- One of two equal halves that keep grease in, and grit out of, the worm gear of a robot's gripper. Datum: the worm's axis (y) where the line between the two jaw pivots (x) crosses it; z is the depth from the parting plane.
- Worm: 40 mm across its threads, 40 mm long, with a 26 mm collar on the motor side and a 24 mm bush flange at the other end.
- Two worm wheels at x = ±58.3 mm, 94 mm in diameter and 24 mm wide, on hubs that stand out to z = 15. The hub at x = 58.3 is 52 mm across there, and the one at x = −58.3 is 50 mm.
- The jaws pass over the wheels from z = 15.1 outward, with round heels 56 mm across on the pivots.
- Fixed plates close the gripper at z = 24. End faces lie at y = −45 and 29. The first, on the motor side, is 70 mm across and carries four M4 screw heads, 20 mm from the worm's axis, that stand out to y = −41; the other is 30 mm wide.
- No load beyond the grease; the worm turns at 40 rpm.
- Rain, dust and mud outside.
- 20 a year.

Space decides this part. Between a wheel's face at 12 mm and the jaw at 15.1 mm there are 3.1 mm. I give 0.5 mm to running clearance and 2 mm to the wall, which leaves 0.6 mm to the jaw.

Round chambers of 96 mm follow the wheels with 1 mm to spare, and a 42 mm tunnel follows the worm. The block round the tunnel reaches out to z = 23, and four pips on it, 2 mm across, go on to z = 24, so the gripper's side plates trap the two halves and no screws are needed. A pair that is true to size fills the 48 mm between the plates with no play, but printing can leave each half some 0.3 mm too thick. With flat faces at z = 24 such a pair would keep the plates off their seats. The pips squash by those 0.3 mm instead: at some 100 MPa the 12.6 mm² of four pips take about 1.3 kN, and the two M5, two M6 and two M8 screws of each plate pull far harder. Openings stay 0.5 mm clear all round the 52 mm hub, the worm's collar and the bush flange. Round the 50 mm hub the gap is 1.5 mm, but the jaw's heel covers that opening, 0.6 mm off the wall. That keeps grease in and coarse grit out, but it is no seal against water.

Thin walls round three crossing chambers would be slow to mill, and twenty a year don't pay for a mould. Printed PA12 needs no tool, stands grease, and does no harm if a wheel brushes it. Both halves are the same piece, turned over.

CAD program (build123d, mm):

```python
"""Worm case."""

import math
from build123d import *

BASE_END = 608
JAW_Z = 653
WORM_MODULE = 4
WORM_D = 32
WHEEL_TEETH = 21
WHEEL_W = 24
WHEEL_R = 47
WHEEL_HUB = (52, 30)
CASE_WALL = 2
CASE_GAP = 0.5
CASE_PIP = (2, 1)  # across and high
WORM_ANGLE = math.degrees(math.asin(WORM_MODULE / WORM_D))
WORM_LEAD = math.pi * WORM_MODULE / math.cos(math.radians(WORM_ANGLE))
JAW_X = (WORM_D + WHEEL_TEETH * WORM_LEAD / math.pi) / 2
FORK_HALF = 24
BRIDGE = (682, 696)
Y = Vector(0, 1, 0)
Z = Vector(0, 0, 1)
O = Vector(0, 0, 0)
CUT = Mode.SUBTRACT


def facing(point, out, x=None):
    """The place at point whose z looks along out."""
    return Plane(origin=point, z_dir=out, x_dir=x).location


def grid(dx, dy, centre=(0, 0)):
    return [(centre[0] + a, centre[1] + b) for a in sorted({-dx / 2, dx / 2}) for b in sorted({-dy / 2, dy / 2})]


def level(points, z, shift=(0, 0)):
    return [(x + shift[0], y + shift[1], z) for x, y in points]


def closed(bends):
    """The face inside straights that join bends, each a single point or an arc's three."""
    edges = [Edge.make_three_point_arc(*bend) for bend in bends if len(bend) == 3]
    edges += [Edge.make_line(a[-1], b[0]) for a, b in zip(bends, bends[1:] + bends[:1]) if (a[-1] - b[0]).length > 1e-6]
    return Face(Wire.combine(edges)[0])


def outline(*corners):
    """A polygon through corners (x, y) or (x, y, fillet radius)."""
    points, bends = [Vector(*c[:2]) for c in corners], []
    for k, (corner, p) in enumerate(zip(corners, points)):
        if len(corner) < 3 or not corner[2]:
            bends.append([p])
            continue
        a, b = (points[k - 1] - p).normalized(), (points[(k + 1) % len(points)] - p).normalized()
        half, r = math.acos(a.dot(b)) / 2, corner[2]
        bends.append([p + a * (r / math.tan(half)), p + (a + b).normalized() * (r / math.sin(half) - r), p + b * (r / math.tan(half))])
    return closed(bends)


def panel(x0, x1, y0, y1, r=0):
    return outline((x0, y0, r), (x1, y0, r), (x1, y1, r), (x0, y1, r))


def prism(face, z0, z1, plane=Plane.XY, mode=Mode.ADD):
    extrude(plane.offset(z0) * face, amount=z1 - z0, dir=plane.z_dir, mode=mode)


def block(x0, x1, y0, y1, z0, z1, r=0, mode=Mode.ADD):
    prism(panel(x0, x1, y0, y1, r), z0, z1, mode=mode)


def rods(points, d, length, way=Z, mode=Mode.ADD):
    with Locations(*[facing(p, way) for p in points]):
        Cylinder(d / 2, length, align=(Align.CENTER, Align.CENTER, Align.MIN), mode=mode)


def holes(points, d, depth, out=Z):
    """Holes from points on a face that looks along out."""
    rods(points, d, depth, -out, CUT)


with BuildPart() as case:  # one of two halves that keep grease in the mesh and grit out, from the middle of the worm
    wheels, low, high, deep = level(grid(2 * JAW_X, 0), 0), BASE_END + 4.3 - JAW_Z, BRIDGE[0] - 0.3 - JAW_Z, WHEEL_W / 2 + CASE_GAP
    rods(wheels, 2 * (WHEEL_R + 1 + CASE_WALL), deep + CASE_WALL)
    block(-FORK_HALF, FORK_HALF, low, high, 0, FORK_HALF - CASE_PIP[1])
    pips = grid(40, high - low - 10, (0, (low + high) / 2))  # the side plates squash them if the print is too thick
    rods(level(pips, FORK_HALF - 2 * CASE_PIP[1]), CASE_PIP[0], 2 * CASE_PIP[1])
    holes(wheels, 2 * (WHEEL_R + 1), deep, -Z)
    holes(wheels, WHEEL_HUB[0] + 2 * CASE_GAP, FORK_HALF, -Z)
    holes([Y * (high - 3)], WORM_D + 2 * WORM_MODULE + 2, high - low - 6, Y)
    holes([O], 26 + 2 * CASE_GAP, -low, Y)
    holes([O], 24 + 2 * CASE_GAP, high, -Y)

result = case.part
```
